Two tension members at different heights hold a block of battery cells together; design one of them, as both are identical. It goes round two end plates, each 418 wide and 30 thick with ends rounded to 15 mm radius. Their outer faces are 678.7 apart in service, and a press can hold them 2 mm closer while the member is fitted from above or below.

The block pushes its plates apart with 6 kN when new and 36 kN when the cells have aged, shared equally by the two members. The cell cans lie 198 mm from the centre line on each side and can be at 934 V from earth. There is 3 mm free in front of the front end plate, and the case walls are 436 apart. Each member may take up to 27 mm of height. It gets no service for the battery's life. Yearly need: 64,000.

A closed loop has no buckle or screw to work loose, and it fits the 3 mm in front of the plate. The aged block puts 18 kN on each loop, 9 kN on each of its two long sides. A band of 25 × 2 mm has 50 mm², so it sees 180 N/mm², about half the yield of S355.

The band is laser-cut from sheet, rolled at four corners and butt-welded; the weld belongs on a flat run behind the rear plate. Inside, the loop is 678.7 mm long, so it goes taut when the press lets go. It is 420 mm wide, 1 mm clear of each plate end, and its corners have a 16 mm radius to follow the plates with that play. That puts the long sides 12 mm from the cans. An epoxy coat adds insulation and keeps rust off.

The model, in CadQuery:

```python
"""Strap. A narrow welded loop."""

import cadquery as cq

SIDES = (-1, 1)
CELL_T = 71.7
CELLS_IN_ROW = 8
CELL_PITCH = 78
BLOCK_Y = 393
LINER_T = 0.5
BLOCK_L = (CELLS_IN_ROW - 1) * CELL_PITCH + CELL_T
END_W = 418
END_T = 30
END_Y = [BLOCK_Y + s * (BLOCK_L / 2 + LINER_T) for s in SIDES]
STRAP_W = 25
STRAP_T = 2
STRAP_PLAY = 1
STRAP_LOOP, STRAP_R = (END_W + 2 * STRAP_PLAY, END_Y[1] - END_Y[0] + 2 * END_T), END_T / 2 + STRAP_PLAY

opening = cq.Workplane("XY").box(*STRAP_LOOP, STRAP_W).edges("|Z").fillet(STRAP_R)

strap = (
    cq.Workplane("XY")
    .box(*(side + 2 * STRAP_T for side in STRAP_LOOP), STRAP_W)
    .edges("|Z")
    .fillet(STRAP_R + STRAP_T)
    .cut(opening)
)

result = strap
```
